This is the right side of a steel-clad indoor power duct that hangs on flat strut. A tap-off box pulls on the duct with up to 200 N. x runs from the duct's middle, y from the near end, z from the strut.

Floor and face panels, up to y 308, have flanges ending at x 56, with 4.1 mm holes at z 20 and 62, y 30, 75, 140 and 201, and M5 studs at y 298. The face lies at z 80.5; on it the shut door's liner reaches x 48.5.

The box's feet need seats 15 x 4 mm, 2 deep, at x 63, y 166.5 and 252. The next section's tie, 65.2 mm high with 3 mm corners, slides along the outside. A stop screw at y 298, z 41 locks it, in an M5 clinch nut that the rail carries in a 6.4 mm hole.

A 40 x 30 mm joint nut at y 258, z 38 must not turn at 68 N m. Earth washers, 11 mm, lie at z 35, y 99.5 and 112.5; foam behind the web seals round them. Rubber fills the hollow of the rail's upper edge up to y 63. IP40; 2,000 yearly.

The tie needs a track, so the web is set back between two hollow rolled edges, each 8 mm high. The recess is 66 mm high, 0.8 mm more than the tie, and its 3 mm corners follow the tie's, so that a 1 mm wire finds no way in. The lower edge is also the flat foot on the strut.

The rail is turret-punched and folded from 1.5 mm galvanised steel DX51D. The punch also forms the box's seats: two bridges, pressed down 2 mm, with about 15 mm of flat. Beside the door the upper lip widens to x 49, 0.5 mm from the liner.

A window of 40.6 x 30.6 mm keys the nut. At 68 N m its long sides take at most about 68,000 / 36 = 1.9 kN near the corners. A slot of 25 x 12 mm clears the earth washers by 0.5 mm. The lip also has a slit, a small hole, a dimple and three stamped lines. The slit is 1.5 mm wide and the hole 2 mm, so both need the rubber behind them to keep a 1 mm wire out.

The model, in CadQuery:

```python
"""Right rail. The origin lies in the duct's middle, 20 mm in from the near end and 8 mm below the rail's foot on the strut."""

from math import radians, tan
import cadquery as cq

SHEET = 1.5
BEND_R = 1.5
BEND_OUT = BEND_R + SHEET
LENGTH = 288  # to the far end
WIDTH = 142
HEIGHT = 82
FOOT_Z = 8  # underside of the rail, on the strut
TOP_Z = FOOT_Z + HEIGHT
WEB_X = 56  # inner face of the rails' webs
WEB_OUT = WEB_X + SHEET
RAIL_START = -20
SHEAR_GAP = 0.05  # beside a bridge
CLINCH_HOLE = {3: 4.2, 4: 5.4, 5: 6.4}
BAR_Z = FOOT_Z + 38
JOINT_Y = 238
PACK_PLAY = 0.3  # of the joint nut in its window, all round
NUT_L = 40
NUT_H = 30
NUT_R = 2
NUT_WINDOW = (NUT_L + 2 * PACK_PLAY, NUT_H + 2 * PACK_PLAY)
ROLL_H = 8  # the hollow edges
ROLL_R = ROLL_H / 2 - SHEET
ROLL_X = WIDTH / 2 - ROLL_H / 2
FOOT_ROLL_X, FOOT_LIP_X = 62, 52.5
RECESS_R = BEND_OUT  # the ties nest in these corners, and leave no way in for a 1 mm wire
RECESS_OUT = RECESS_R + SHEET
LIP_X = 57
WIDE_LIP_X, WIDE_LIP_Y = 49, (18, 184)  # upper lip, beside the door
WIDE_LIP_RUNOUT = (13, 192)
FINGER_X, FINGER_END, FINGER_SLIT = (54, 59), 6, 1.5
HOOK_X = 63
HOOK_W = 4
BRIDGE_L, BRIDGE_H, BRIDGE_YS = 20, 2, (146.5, 232)
PILOT_D, PILOT_AT = 2, (63.5, 3)  # hole in the right lip, beside the finger's root
DIMPLE_D, DIMPLE_H, DIMPLE_Y = 3, 0.8, 273  # in line with the bridges
SCORE_W, SCORE_H = 0.5, 0.2  # stamped lines
LIP_SCORES = [((59, 44), 12, 0), ((60.5, 14.5), 4, 90), ((60.5, 282.5), 8, 90)]  # on the right lip: middle, length, angle
RIVET_ZS = (FOOT_Z + 20, TOP_Z - 20)
TIE_RIVET_YS, RAIL_RIVET_YS = (10, 55), (120, 181)
RIVET_HOLE = 4.1
STUD_D = 5
STUD_HOLE = 5.5
STUD_Y = 278
STUDS = [(STUD_Y, z) for z in RIVET_ZS]
STOP_AT = (STUD_Y, sum(RIVET_ZS) / 2)
FACE_Z = TOP_Z - SHEET  # top of the face panel
CLIP_Y = (73, 99)
BOND_Y, BOND_Z, BOND_PITCH, BOND_SLOT_W = sum(CLIP_Y) / 2, FOOT_Z + 35, 13, 12


def patch(plane, us, vs):
    """A sheet-thick rectangle between two values on each axis of the plane."""
    return plane.moveTo(sum(us) / 2, sum(vs) / 2).rect(us[1] - us[0], vs[1] - vs[0]).extrude(SHEET)


def about(middle, size):
    return middle - size / 2, middle + size / 2


def rivet_places(ys):
    return [(y, z) for y in ys for z in RIVET_ZS]


def bridge(x, y, top, length):
    """A strap, cut along both sides and pressed down on ramps of 45 degrees."""
    (y0, y1), lean = about(y, length), SHEET / 2 * tan(radians(22.5))
    low = top - BRIDGE_H
    return cq.Workplane("YZ", origin=(x, 0, 0)).polyline([
        (y0 - SHEET, top), (y0 - SHEET, top - SHEET), (y0 - lean, top - SHEET), (y0 + BRIDGE_H - lean, low - SHEET),
        (y1 - BRIDGE_H + lean, low - SHEET), (y1 + lean, top - SHEET), (y1 + SHEET, top - SHEET), (y1 + SHEET, top),
        (y1 - lean, top), (y1 - BRIDGE_H - lean, low), (y0 + BRIDGE_H + lean, low), (y0 + lean, top),
    ]).close().extrude(HOOK_W / 2 - SHEAR_GAP, both=True)


def emboss(x, y, z, diameter, height):
    """The cone that a round emboss raises downward; the same cone is missing one thickness higher."""
    return cq.Workplane(obj=cq.Solid.makeCone(
        diameter / 2 + height, diameter / 2, height, cq.Vector(x, y, z), cq.Vector(0, 0, -1)))


def rail_blank():
    """The section and holes that both rails have, as on the right."""
    rail = (
        cq.Workplane("XZ", origin=(0, LENGTH, 0))
        .moveTo(FOOT_LIP_X, FOOT_Z)
        .lineTo(FOOT_ROLL_X, FOOT_Z)
        .tangentArcPoint((0, ROLL_H))
        .lineTo(WEB_OUT + RECESS_R, FOOT_Z + ROLL_H)
        .tangentArcPoint((-RECESS_R, RECESS_R))
        .lineTo(WEB_OUT, TOP_Z - ROLL_H - RECESS_R)
        .tangentArcPoint((RECESS_R, RECESS_R))
        .lineTo(ROLL_X, TOP_Z - ROLL_H)
        .tangentArcPoint((0, ROLL_H))
        .lineTo(LIP_X, TOP_Z)
        .lineTo(LIP_X, FACE_Z)
        .lineTo(ROLL_X, FACE_Z)
        .tangentArcPoint((0, -2 * ROLL_R))
        .lineTo(WEB_OUT + RECESS_R, TOP_Z - ROLL_H + SHEET)
        .tangentArcPoint((-RECESS_OUT, -RECESS_OUT))
        .lineTo(WEB_X, FOOT_Z + ROLL_H + RECESS_R)
        .tangentArcPoint((RECESS_OUT, -RECESS_OUT))
        .lineTo(FOOT_ROLL_X, FOOT_Z + ROLL_H - SHEET)
        .tangentArcPoint((0, -2 * ROLL_R))
        .lineTo(FOOT_LIP_X, FOOT_Z + SHEET)
        .close()
        .extrude(LENGTH - RAIL_START)
    )
    rivets = rivet_places(TIE_RIVET_YS + RAIL_RIVET_YS)
    rail = rail.cut(web.pushPoints(rivets).circle(RIVET_HOLE / 2).extrude(SHEET))
    rail = rail.cut(web.pushPoints(STUDS).circle(STUD_HOLE / 2).extrude(SHEET))
    return rail.cut(web.pushPoints([STOP_AT]).circle(CLINCH_HOLE[STUD_D] / 2).extrude(SHEET))


web = cq.Workplane("YZ", origin=(WEB_X, 0, 0))
lip = cq.Workplane("XY", origin=(0, 0, FACE_Z))

rail = rail_blank()
rail = rail.union(
    lip.polyline([
        (LIP_X, WIDE_LIP_RUNOUT[0]), (LIP_X, WIDE_LIP_RUNOUT[1]), (WIDE_LIP_X, WIDE_LIP_Y[1]), (WIDE_LIP_X, WIDE_LIP_Y[0]),
    ]).close().extrude(SHEET)
)

# Finger at the near end, and the slit beside it
rail = rail.union(patch(lip, FINGER_X, (RAIL_START, WIDE_LIP_Y[0])))
rail = rail.cut(patch(lip, (FINGER_X[1], FINGER_X[1] + FINGER_SLIT), (RAIL_START, FINGER_END)))

for y in BRIDGE_YS:
    rail = rail.cut(patch(lip, about(HOOK_X, HOOK_W), about(y, BRIDGE_L)))
    rail = rail.union(bridge(HOOK_X, y, TOP_Z, BRIDGE_L))

rail = rail.cut(lip.pushPoints([PILOT_AT]).circle(PILOT_D / 2).extrude(SHEET))

for (x, y), length, angle in LIP_SCORES:
    score = (
        cq.Workplane("XY", origin=(x, y, TOP_Z))
        .transformed(rotate=(0, 0, angle))
        .rect(length, SCORE_W)
        .extrude(-SCORE_H)
    )
    rail = rail.cut(score)

rail = rail.union(emboss(HOOK_X, DIMPLE_Y, FACE_Z, DIMPLE_D, DIMPLE_H))
rail = rail.cut(emboss(HOOK_X, DIMPLE_Y, TOP_Z, DIMPLE_D, DIMPLE_H))

# Slot round the earth screws' heads
rail = rail.cut(
    web.pushPoints([(BOND_Y, BOND_Z)]).slot2D(BOND_PITCH + BOND_SLOT_W, BOND_SLOT_W).extrude(SHEET)
)

# Window that keys the joint nut
rail = rail.cut(
    patch(web, about(JOINT_Y, NUT_WINDOW[0]), about(BAR_Z, NUT_WINDOW[1])).edges("|X").fillet(NUT_R)
)

result = rail
```
